Design the wall that closes the back and both sides of a painting machine's low base. Measure from the floor, the base's front face and its middle. The floor plate's top is at 15 mm and the top plate's underside at 110 mm. The top plate is 790 mm wide and 230 mm deep, with rear corners of 11 mm radius. A 5 mm front plate closes the box.

Two columns, 80 mm deep, stand on the top plate with their outer faces flush with its sides; each passes down 300 N m that tips it rearward. Two cable sockets go in the back, 330 mm either side of the middle and 62 mm up. Each needs a 60 x 35 mm opening and four M4 screws on 83 x 32 mm, under a 93 mm flange. An M5 earth stud is needed too. Paint mist settles here. 100 a year.

The wall has to carry the columns' sides and give the sockets a flat, threaded seat. One strip of 5 mm S235, laser-cut and bent to a U, does both and leaves no welded rear corners. It is 95 mm high, to fill the space between the plates.

Even if one side took a column's 300 N m alone, over 80 x 5 mm, the bending stress would be 6 x 300,000 / (5 x 80²) = 56 MPa. S235 yields at 235 MPa, so strength doesn't set the thickness. Threads do more: 5 mm gives seven turns of M4 and six of M5, so only the earth lug needs a nut inside.

The inner bend radius is 6 mm, which makes 11 mm outside and follows the top plate's corners. The bend starts 384 mm from the middle, and the socket flange ends at 376.5 mm, so it lies flat. The earth stud sits at 170 mm, clear of both sockets. The sides stop at the back of the front plate, for a weld there. Coating follows welding, with the threads and the inner face under the earth lug masked: paint there would insulate the lug.

CAD program (FreeCAD, mm):

```python
"""Base wall. Back and sides of the base, bent from one strip."""

import FreeCAD as App
import Part
from FreeCAD import Vector

SIDES = (-1, 1)
BACK = Vector(0, 1, 0)
BASE_W, BASE_D, BASE_H = 790, 230, 120
BASE_FLOOR, BASE_TOP, BASE_WALL, BASE_BEND = 15, 10, 5, 6
SOCKET_X, SOCKET_Z, SOCKET_CUT, SOCKET_SCREWS = 330, 62, (60, 35), (83, 32)  # size 10 B multi-pole housing
EARTH_X = 170
CLEAR = 1  # how far cutters reach past the faces they open


def corners(sizes, middle=(0, 0)):
    return [(middle[0] + a * sizes[0] / 2, middle[1] + b * sizes[1] / 2) for a in SIDES for b in SIDES]


def bent_block(x, y0, y1, z0, z1, r):
    """A block from -x to x with its two upright back edges rounded."""
    block = Part.makeBox(2 * x, y1 - y0, z1 - z0, Vector(-x, y0, z0))
    bends = [e for e in block.Edges
             if e.BoundBox.ZLength > 1 and abs(e.CenterOfMass.y - y1) < 0.01]
    return block.makeFillet(r, bends)


def opening(size, x, z, r=3):
    """The cutter for a rounded opening through the back."""
    block = Part.makeBox(size[0], BASE_WALL + 2 * CLEAR, size[1],
                         Vector(x - size[0] / 2, BASE_D - BASE_WALL - CLEAR, z - size[1] / 2))
    return block.makeFillet(r, [e for e in block.Edges if e.BoundBox.YLength > 1])


def hole(d, x, z):
    """The cutter for a round hole through the back."""
    return Part.makeCylinder(d / 2, BASE_WALL + 2 * CLEAR, Vector(x, BASE_D - BASE_WALL - CLEAR, z), BACK)


# M4 for the socket screws, M5 for the earth
WALL_HOLES = [(4, [spot for s in SIDES for spot in corners(SOCKET_SCREWS, (s * SOCKET_X, SOCKET_Z))]),
              (5, [(EARTH_X, SOCKET_Z)])]

x = BASE_W / 2
outside = bent_block(x, BASE_WALL, BASE_D, BASE_FLOOR, BASE_H - BASE_TOP, BASE_BEND + BASE_WALL)
inside = bent_block(x - BASE_WALL, BASE_WALL - CLEAR, BASE_D - BASE_WALL,
                    BASE_FLOOR - CLEAR, BASE_H - BASE_TOP + CLEAR, BASE_BEND)
part = outside.cut(inside)

cutters = [opening(SOCKET_CUT, s * SOCKET_X, SOCKET_Z) for s in SIDES]
cutters += [hole(d, *spot) for d, spots in WALL_HOLES for spot in spots]

result = part.cut(cutters).removeSplitter()
Part.show(result)
```
